We need the floor of a 165 kg wafer-drying tower. It is also the bottom of a pan that must hold a 2.5 litre leak of water. Depths are from the tower's front face, widths from its middle, right positive.

- Side walls, polypropylene like the kerbs: inner faces 444.6 mm apart, with grooves 3 mm deep and 19.35 mm high. They bring down the weight, and a 250 N push at 1.5 m.
- Kerbs on top: 45.5 to 77.5 and 668 to 700 mm deep.
- Two steel foot bars below: M8 screws from above, with sealing washers, at ±40 and ±190, 160 and 625 deep. Four M12 foot stems at ±208, 110 and 675 deep, can rise 12 mm above the floor's underside.
- On top: leak switch, M4 at -122 and -78, 635 deep; pipe bracket, M6 at -18 and 44, 534.8 deep; filter clips, M5 at 85 and 155, 560 deep.

Yearly need: 150.

A leak pan should have as few holes as possible, and none that cannot be sealed. Polypropylene sheet neither rusts nor needs a coating, and it welds to walls and kerbs. It is routed to 450.6 x 654.5 mm, so its side edges fill the walls' grooves.

The 19.05 mm thickness fits those grooves with 0.3 mm of play. It also lets the foot stems rise into blind pockets, 14 mm wide and 13 deep, with 6 mm of floor left above them. In 12.7 mm sheet they would break through.

The eight 9 mm holes for the foot bars are closed by the screws' sealing washers. The M5 and M6 threads go right through and need PTFE tape; the leak switch's M4 threads are blind.

One wall brings at most 809 N of weight and 375 N m / 0.445 m = 843 N from the push. On a ledge 654.5 x 3 mm that is 0.84 MPa, even before the welds help.

The model, in CadQuery:

```python
"""Floor. The bottom of the leak pan: the foot bars' screws have sealing washers, and those in tapped through holes PTFE tape."""

import math
import cadquery as cq


def polar(radius, angle):
    return radius * math.cos(math.radians(angle)), radius * math.sin(math.radians(angle))


def both_sides(*points):
    return [(side * x, y) for x, y in points for side in (-1, 1)]


WALL = 12.7
PANEL = 19.05
PITCH = {3: 0.5, 4: 0.7, 5: 0.8, 6: 1, 8: 1.25, 12: 1.75}
WIDTH = 470
KNEE = 480
TILT = 10
SIDE_BACK = 700
INNER = WIDTH / 2 - WALL
DADO = 3
HOUSED = INNER + DADO
COS, SIN = polar(1, TILT)
UP, OUT = cq.Vector(0, SIN, COS), cq.Vector(0, -COS, SIN)  # along the leaning front, and square to it
FLOOR_Z, SHELF_FRONT = 106, 45.5
FLOOR_TOP = FLOOR_Z + PANEL
FOOT_BAR_Y = (150, 635)
BAR_FEET = both_sides((208, -40))
BAR_SCREWS = both_sides((190, 10), (40, 10))
STEM_ROOM = 13
LEAK_AT = (-100, 635)
LEAK_SCREWS = both_sides((22, 0))
AXIS_X, AXIS_UP = 13, 262
STACK_Z = -540
STACK_FOOT = -420
# where the bracket carries the outlet pipe
STACK_REST = cq.Vector(AXIS_X, 0, KNEE) + UP * (AXIS_UP + STACK_FOOT) + OUT * (STACK_Z - 70)
STACK_RISE = (STACK_REST.z - FLOOR_TOP) / COS
STACK_SCREWS = both_sides((31, -22))
STACK_BRACKET = STACK_REST - UP * STACK_RISE
UNION_X = (85, 155)
FILTER_Y = 560


def tap(body, diameter, points, depth):
    """Blind tapped holes, their core drilled three pitches further."""
    pitch = PITCH[diameter]
    return (
        body.pushPoints(points)
        .hole(diameter, depth)
        .pushPoints(points)
        .hole(round(diameter - pitch, 1), depth + 3 * pitch)
    )


def under_floor(points):
    """Points of both foot bars, the rear one turned half round."""
    return [(turn * x, bar_y + turn * y) for bar_y, turn in zip(FOOT_BAR_Y, (1, -1)) for x, y in points]


part = (
    cq.Workplane("XY", origin=(-HOUSED, SHELF_FRONT, 0))
    .box(2 * HOUSED, SIDE_BACK - SHELF_FRONT, PANEL, centered=False)
    .copyWorkplane(cq.Workplane("XY"))
    .pushPoints(under_floor(BAR_FEET))
    .circle(14 / 2)
    .cutBlind(STEM_ROOM)
    .faces(">Z")
    .workplane(origin=(0, 0, 0))
    .pushPoints(under_floor(BAR_SCREWS))
    .hole(9)
    .pushPoints([(STACK_BRACKET.x + x, STACK_BRACKET.y + y) for x, y in STACK_SCREWS])
    .hole(6)
    .pushPoints([(x, FILTER_Y) for x in UNION_X])
    .hole(5)
)
part = tap(part, 4, [(LEAK_AT[0] + x, LEAK_AT[1]) for x, _ in LEAK_SCREWS], 11)

result = part
```
